Coolant from a radiator's tubes gathers here and returns to the pump. Positions are (left, down) from the centre of the core's lower face, seen from the front. The foot fits a header groove 6 mm wide round a field of 738.5 x 47.5 mm (R6), 5.1 to 9 mm down, on a rubber gasket crimped to 2.6 mm and under 11 mm tabs every 15.75 mm. M8 bolts run front to rear at (±372, 51) in rubber bushes 16.7 in diameter, tapering to 16.2 at 13 deep, with rims that need end faces 68.7 apart. The core must be free to grow 2 mm and shrink 1, and the build may be 1 mm out. A 56 mm hose joins the rear at (244, 45.5). An M10 x 1.25 plug, 23 long, with an O-ring drains it. An 8 mm thread-forming screw enters from the front at (291.4, 56.5). The radiator is set down on this end. Room: 768 x 74 x 80 deep, hose and plug connections aside. It holds 2 bar at 110 °C; 20,000 a year.

The tank is injection-moulded in PA6-GF30, with 3.5 mm walls and hoop ribs every 15.75 mm that leave room for the tabs. Hot glycol ages this nylon, so it needs a life test.

The bolt bores are oblong, 20 x 15 at the middle. The bushes grip at the sides and slide up and down, with 2.8 mm for growth and 1.8 for shrinkage. A build 1 mm out leaves 1.8 and 0.8, slightly short of the aim, and the rubber takes the rest.

Three deep ribs in front of the outlet reach 80 mm down. The neck's bead ends at 74.8, so a radiator set down upright touches the floor with the ribs first. Three gussets prop the neck on the foot.

The drain bore ends 0.5 mm above the main floor, and its boss grips the plug over two diameters. The deeper hollow by the outlet keeps a little coolant.

A front bracket carries a blind boss for an 8 mm thread-forming screw.

The part in FreeCAD (millimetres):

```python
"""Bottom tank, drawn upside down: from the centre of the core's lower face, x counts to the left, y to the rear and z down."""

import math
import FreeCAD as App
import Part
from FreeCAD import Vector

RIM_H = 11.5
HEADER_T = 2.5
DECK_L = 738.5
DECK_W = 47.5
DECK_R = 6
GROOVE, FOOT_PLAY = 6, 0.35  # the crimp takes up this play
TAB_R = 1.25
GASKET_SET = 2.6
WALL, WEB, LEAN, DRAFT, RIB_DRAFT = 3.5, 3, 2.5, 1.5, 0.6
SHOULDER_R, END_R = 15, 9
STEP, KNEE_H = 2, 10  # the wall steps in over the deck and leaves a ledge for the tabs; the ends lean from this height
POCKET_BACK = 1.7  # cored cells end this far in front of the middle
RIBS, RIB_PITCH, RIB_T, RIB_H = 46, 15.75, 2.8, 3
BOSS_D, BOSS_L, BOSS_BORE, BORE_DRAFT, STAY_W = 22, 68.7, 15, 1.1, 36
GROWTH, SHRINK, STACK = 2, 1, 1  # the bottom tank slides this far on its bushes: hot, in frost, and either way as built
NECK_D, NECK_BEAD, NECK_BORE, BEAD_L = 56, 58.5, 49.2, 7  # for a 56 mm coolant hose
NECK_H, NECK_ROOT, NECK_STOP, NECK_END = 45.5, 58.7, 30.5, 78  # a crimping finger 4.5 thick slides in under it from the rear
NECK_GUSSETS, NECK_BLEND = 3, 5  # these ribs deepen from the foot's edge to the hose's stop
LUG_H = 81
BOTTOM_ROOF = [(-346, 51), (-225, 63), (209, 63), (227, 70), (266, 70), (302, 41)]
BOTTOM_END_H, BOTTOM_END_LEAN = 34, 16
OUTLET_RIB, GUARD_H = 38, 74
SKID_FRONT, SKID_H = 8, 80  # further back the guard ribs stand lower than the outlet and its cap
BRACKET = [(275, 34), (357, 34), (357, 66), (318, 72), (275, 72)]
BRACKET_FRONT, BRACKET_RIB_H = 25, 51
SOCKET_RIB, SOCKET_H, SOCKET_MOUTH, SOCKET_PAD, PAD_H = 41, 56.5, 8.5, 25, 1
SOCKET_D, SOCKET_L = 7, 22  # a blind boss for an 8 mm thread-forming screw
DRAIN_AT, DRAIN_BOSS, DRAIN_FACE, DRAIN_ROOT = (189, 54), 20, 46, 10  # level with the tank's floor
DRAIN_D = 10
ORING_SEAT_D = 15.2
ORING_SEAT_H = 1.55
BOLT_X = 372
TOP_BOLT_H = 23
BOTTOM_BOLT_H = 51
FOOT_Z, FOOT_TOP = HEADER_T + GASKET_SET, RIM_H - HEADER_T
FOLD_Z = FOOT_TOP - TAB_R
TANK_X, TANK_Y = DECK_L / 2 + FOOT_PLAY - STEP + WALL, DECK_W / 2 + FOOT_PLAY - STEP + WALL
RIB_X = [(k - (RIBS - 1) / 2) * RIB_PITCH for k in range(RIBS)]
CELL_X = [x + RIB_PITCH / 2 for x in RIB_X[:-1]]
BOTTOM = (BOTTOM_ROOF, BOTTOM_END_H, BOTTOM_END_LEAN)
OUTLET = (RIB_X[OUTLET_RIB], NECK_H)
SOCKET = (RIB_X[SOCKET_RIB], SOCKET_H)
BOTTOM_BOSSES = [(-BOLT_X, BOTTOM_BOLT_H), (BOLT_X, BOTTOM_BOLT_H)]


def tan(degrees):
    return math.tan(math.radians(degrees))


def corners(points):
    """Each vertex of a closed outline, with the directions to its two neighbours."""
    return [
        (p, (before - p).normalize(), (after - p).normalize())
        for before, p, after in zip(points[-1:] + points[:-1], points, points[1:] + points[:1])
    ]


def rounded(points, r, corner):
    """A closed outline, rounded at the vertices that corner picks."""
    bends = []
    for p, u, v in corners(points):
        if corner(p):
            half = u.getAngle(v) / 2
            reach = r / math.tan(half)
            middle = p + (u + v).normalize() * (r / math.sin(half) - r)
            bends.append([p + u * reach, middle, p + v * reach])
        else:
            bends.append([p])
    edges = []
    for a, b in zip(bends, bends[1:] + bends[:1]):
        edges.append(Part.makeLine(a[-1], b[0]))
        if len(b) == 3:
            edges.append(Part.Arc(*b).toShape())
    return Part.Wire(edges)


def rounded_rect(length, width, r, centre):
    x, y = length / 2, width / 2
    points = [centre + Vector(*p) for p in ((-x, -y, 0), (x, -y, 0), (x, y, 0), (-x, y, 0))]
    return rounded(points, r, lambda v: True)


def drafted_rect(length, width, r, centre, height, draft):
    """An upright block with rounded corners that narrows upward."""
    inset = height * tan(draft)
    top = rounded_rect(length - 2 * inset, width - 2 * inset, r - inset, centre + Vector(0, 0, height))
    return Part.makeLoft([rounded_rect(length, width, r, centre), top], True, True)


def polygon(points):
    return Part.Face(Part.makePolygon([*points, points[0]]))


def drafted(points, along, draft):
    """A prism on a convex polygon that narrows along its way."""
    inset = along.Length * tan(draft)
    ends = [p + along + (u + v) * (inset / u.cross(v).Length) for p, u, v in corners(points)]
    sides = zip(points, points[1:] + points[:1], ends[1:] + ends[:1], ends)
    return Part.Solid(Part.Shell([polygon(ring) for ring in (points, ends, *sides)]))


def trough(shape, grow):
    """A tank's outside (grow = 0), its room (-WALL) or the crests of its hoop ribs (RIB_H), lofted through arches."""
    roof, end_h, end_lean = shape
    rows = [(-TANK_X, end_h), *roof, (TANK_X, end_h)]
    slopes = [math.atan2(b[1] - a[1], b[0] - a[0]) for a, b in zip(rows, rows[1:])]
    half, end = TANK_Y + grow, TANK_X + grow
    arches = []
    for (x, h), a, b in zip(rows, slopes[:1] + slopes, slopes + slopes[-1:]):
        mitre = grow / math.cos((a - b) / 2)
        x = math.copysign(end + 1, x) if abs(x) == TANK_X else x - mitre * math.sin((a + b) / 2)
        h += mitre * math.cos((a + b) / 2)
        side, eave = half - (h - FOOT_Z) * tan(LEAN), h - half * tan(DRAFT)
        points = [
            Vector(x, -half, FOOT_Z), Vector(x, half, FOOT_Z),
            Vector(x, side, eave), Vector(x, 0, h), Vector(x, -side, eave),
        ]
        arches.append(rounded(points, SHOULDER_R + grow, lambda v: abs(v.z - eave) < 1e-4))
    knee = KNEE_H + grow * tan(end_lean / 2)
    plans = []
    for z in (FOOT_Z, knee, LUG_H):  # the ends lean in, and are rounded and crowned
        tip, y = end - (z - FOOT_Z) * tan(RIB_DRAFT) - max(z - knee, 0) * tan(end_lean), half + 1
        x = tip - y * tan(RIB_DRAFT)
        points = [
            Vector(-x, -y, z), Vector(x, -y, z), Vector(tip, 0, z),
            Vector(x, y, z), Vector(-x, y, z), Vector(-tip, 0, z),
        ]
        plans.append(rounded(points, END_R + grow, lambda v: abs(v.y) > 1))
    return Part.makeLoft(arches, True, True).common(Part.makeLoft(plans, True, True))


def wet_room(shape):
    """A tank's inside, which widens in the foot to pass over the header's deck."""
    foot = drafted_rect(
        DECK_L + 2 * FOOT_PLAY, DECK_W + 2 * FOOT_PLAY, DECK_R + FOOT_PLAY, Vector(0, 0, FOOT_Z),
        KNEE_H - FOOT_Z, math.degrees(math.atan2(STEP, FOOT_TOP - FOOT_Z)),
    )
    return foot.fuse(trough(shape, -WALL))


def rib_plates(bottom=FOOT_TOP):
    """Upright plates across a tank, which thin toward its front and rear."""
    edge = RIB_T / 2 - DECK_W * tan(RIB_DRAFT)
    plates = []
    for x in RIB_X:
        outline = polygon([
            Vector(x - edge, -DECK_W, bottom), Vector(x + edge, -DECK_W, bottom), Vector(x + RIB_T / 2, 0, bottom),
            Vector(x + edge, DECK_W, bottom), Vector(x - edge, DECK_W, bottom), Vector(x - RIB_T / 2, 0, bottom),
        ])
        plates.append(outline.extrude(Vector(0, 0, LUG_H)))
    return Part.makeCompound(plates)


def pockets(places, width, front, back, floor):
    """Cells that open away from the core, behind a smooth face at y = -front."""
    depth = front - WEB - back + 0.5
    cells = []
    for x in places:
        left, right = x - width / 2, x + width / 2
        points = [
            Vector(left, -back - depth, LUG_H), Vector(right, -back - depth, LUG_H),
            Vector(right, -back, LUG_H), Vector(left, -back, LUG_H),
        ]
        cells.append(drafted(points, Vector(0, 0, floor - LUG_H), RIB_DRAFT))
    return Part.makeCompound(cells)


def slot(x, y, h, r):
    """An upright oblong outline across a bolt."""
    rise = (GROWTH + SHRINK) / 2 + STACK
    low, high = h - rise, h + rise
    return Part.Wire([
        Part.makeLine(Vector(x + r, y, low), Vector(x + r, y, high)),
        Part.Arc(Vector(x + r, y, high), Vector(x, y, high + r), Vector(x - r, y, high)).toShape(),
        Part.makeLine(Vector(x - r, y, high), Vector(x - r, y, low)),
        Part.Arc(Vector(x - r, y, low), Vector(x, y, low - r), Vector(x + r, y, low)).toShape(),
    ])


def bosses(places, d, taper):
    """Bolt bosses or their bores, drafted from the middle; oblong ones let the core grow and shrink."""
    solids = []
    for x, h in places:
        h -= (GROWTH - SHRINK) / 2
        sections = [slot(x, y, h, d / 2 - abs(y) * tan(taper)) for y in (-BOSS_L / 2, 0, BOSS_L / 2)]
        solids.append(Part.makeLoft(sections, True, True))
    return solids


def stays(places):
    """Plates across a tank that tie each boss to its roof or end."""
    plates = []
    for x, h in places:
        foot = Vector(max(RIB_X[0], min(x, RIB_X[-1])), 0, TOP_BOLT_H)
        head = Vector(x, 0, h)
        along = head - foot
        across = Vector(-along.z, 0, along.x).normalize() * (WALL / 2)
        points = [foot - across, head - across, head + across, foot + across]
        front = drafted(points, Vector(0, -STAY_W / 2, 0), RIB_DRAFT)
        rear = drafted(points, Vector(0, STAY_W / 2, 0), RIB_DRAFT)
        plates.append(front.fuse(rear))
    return plates


def neck(at):
    """A hose neck to the rear, with its stop shoulder and bead."""
    r, bead, root = NECK_D / 2, NECK_BEAD / 2, NECK_ROOT / 2
    points = [
        (0, -WEB / 2), (root + NECK_STOP * tan(RIB_DRAFT), -WEB / 2), (root, NECK_STOP), (r, NECK_STOP + WEB), (r, NECK_END - BEAD_L),
        (bead, NECK_END - BEAD_L + 1), (bead, NECK_END - BEAD_L / 2), (r - 0.5, NECK_END), (0, NECK_END),
    ]
    body = polygon([Vector(x, y, 0) for x, y in points]).revolve(Vector(0, 0, 0), Vector(0, 1, 0), 360)
    return body.translated(Vector(at[0], 0, at[1]))


def neck_gussets(at):
    """Prop a neck on the foot, between the header's tabs, so that its root doesn't bend under the hose's pull."""
    r, stop, edge, back = NECK_D / 2, NECK_STOP + WEB, DECK_W / 2 + GROOVE - FOOT_PLAY, TANK_Y - STEP
    points = [(r - 1, back, 0), (NECK_H, back, 0), (NECK_H, edge, 0), (NECK_H - FOOT_TOP, edge, 0), (r, stop, 0), (r - 1, stop, 0)]
    section = rounded([Vector(*p) for p in points], NECK_BLEND, lambda v: abs(v.x - (NECK_H - FOOT_TOP)) < 1e-4)
    ring = Part.Face(section).revolve(Vector(0, 0, 0), Vector(0, 1, 0), 360).translated(Vector(at[0], 0, at[1]))
    width = NECK_GUSSETS * RIB_PITCH
    box = Part.makeBox(width, 2 * NECK_END, NECK_H, Vector(at[0] - width / 2, -NECK_END, 0))
    return ring.common(box).common(rib_plates(FOLD_Z))


def rear_cone(at, y, d, depth, draft):
    """A round body that starts at y with diameter d, runs to the front and narrows."""
    return Part.makeCone(d / 2, d / 2 - depth * tan(draft), depth, Vector(at[0], y, at[1]), Vector(0, -1, 0))


def neck_bore(at):
    return rear_cone(at, NECK_END, NECK_BORE, NECK_END - WEB / 2, RIB_DRAFT)


def drain_bore(d):
    mouth, inward = Vector(DRAIN_AT[0], DRAIN_FACE, DRAIN_AT[1]), Vector(0, -1, 0)
    hole = Part.makeCylinder(d / 2, DRAIN_FACE - DRAIN_ROOT, mouth, inward)
    return hole.fuse(Part.makeCylinder(ORING_SEAT_D / 2, ORING_SEAT_H, mouth, inward))


def tank_foot():
    """The flange that sits on the gasket."""
    out = GROOVE - FOOT_PLAY
    outline = rounded_rect(DECK_L + 2 * out, DECK_W + 2 * out, DECK_R + out, Vector(0, 0, FOOT_Z))
    foot = Part.Face(outline).extrude(Vector(0, 0, FOOT_TOP - FOOT_Z))
    top = max(foot.Faces, key=lambda f: f.CenterOfMass.z)
    foot = foot.makeFillet(TAB_R, top.Edges)
    bottom = min(foot.Faces, key=lambda f: f.CenterOfMass.z)
    return foot.makeChamfer(1.3, 0.3, bottom.Edges)


def bottom_pockets():
    """The cells behind the bracket; the socket's boss stands between the first two."""
    width = RIB_PITCH - RIB_T
    beside = (SOCKET_D + width) / 2 + WALL
    cells = [SOCKET[0] - beside, *(SOCKET[0] + beside + k * RIB_PITCH for k in range(4))]
    return [pockets(cells, width, BRACKET_FRONT, POCKET_BACK, BRACKET[0][1] + WEB),
            pockets([SOCKET[0]], width + 2 * WALL, BRACKET_FRONT - 0.5, POCKET_BACK + 0.5, SOCKET_H + SOCKET_D / 2 + WALL)]


def bottom_tank_outside():
    """The bottom tank before its room and ports are hollowed out."""
    # ribs: hoops, three deep ones that guard the outlet, two that run out on the bracket
    points = [(-TANK_Y, GUARD_H / 2), (0, GUARD_H / 2), (0, SKID_H), (-SKID_FRONT, SKID_H - 0.2), (-TANK_Y, GUARD_H)]
    guards = polygon([Vector(CELL_X[OUTLET_RIB - 2], y, z) for y, z in points]).extrude(Vector(3 * RIB_PITCH, 0, 0))
    points = [
        (0, RIM_H), (0, BRACKET_RIB_H), (1 - BRACKET_FRONT, BRACKET_RIB_H),
        (-TANK_Y - RIB_H + 1, BRACKET_RIB_H - RIB_PITCH), (-TANK_Y - RIB_H + 1, RIM_H),
    ]
    bracket_ribs = polygon([Vector(CELL_X[SOCKET_RIB + 1], y, z) for y, z in points]).extrude(Vector(2 * RIB_PITCH, 0, 0))
    tank = trough(BOTTOM, RIB_H).fuse(guards).fuse(bracket_ribs).common(rib_plates())
    # bracket with the socket's pad
    tank = tank.fuse(drafted([Vector(x, 0, z) for x, z in BRACKET], Vector(0, -BRACKET_FRONT, 0), RIB_DRAFT))
    for cells in bottom_pockets():
        tank = tank.cut(cells)
    tank = tank.fuse(rear_cone(SOCKET, -BRACKET_FRONT, SOCKET_PAD, PAD_H, 20))
    for part in (tank_foot(), trough(BOTTOM, 0), neck(OUTLET), neck_gussets(OUTLET)):
        tank = tank.fuse(part)
    mouth, inward = Vector(SOCKET[0], -BRACKET_FRONT - PAD_H, SOCKET_H), Vector(0, 1, 0)
    tank = tank.cut(Part.makeCone(SOCKET_D / 2, SOCKET_D / 2 - SOCKET_L * tan(RIB_DRAFT), SOCKET_L, mouth, inward))
    tank = tank.cut(Part.makeCone(SOCKET_MOUTH / 2, SOCKET_D / 2 - 0.5, WEB, mouth, inward))
    tank = tank.fuse(rear_cone(DRAIN_AT, DRAIN_FACE, DRAIN_BOSS, DRAIN_FACE, -RIB_DRAFT))
    # bolt bosses with oblong bores, each on a gusset and a stay
    for x, h in BOTTOM_BOSSES:
        points = [(x, h), (math.copysign(RIB_X[-1], x), TOP_BOLT_H), (math.copysign(RIB_X[-2], x), h - WALL)]
        tank = tank.fuse(polygon([Vector(px, WEB / 2, pz) for px, pz in points]).extrude(Vector(0, -WEB, 0)))
    for part in stays(BOTTOM_BOSSES) + bosses(BOTTOM_BOSSES, BOSS_D, RIB_DRAFT):
        tank = tank.fuse(part)
    for bore in bosses(BOTTOM_BOSSES, BOSS_BORE, -BORE_DRAFT):
        tank = tank.cut(bore)
    return tank


def bottom_room():
    """The bottom tank's inside, with a finger that cores out the root of the socket's boss."""
    foot = BRACKET[0][1]
    depth = BRACKET_FRONT - WALL - 4.5
    finger = drafted_rect(
        SOCKET_D, depth, 1, Vector(SOCKET[0], -WALL - depth / 2, foot),
        SOCKET_H - SOCKET_D / 2 - WALL - foot, RIB_DRAFT,
    )
    return finger.fuse(wet_room(BOTTOM))


result = bottom_tank_outside().cut(bottom_room()).cut(neck_bore(OUTLET)).cut(drain_bore(DRAIN_D)).removeSplitter()
Part.show(result)
```
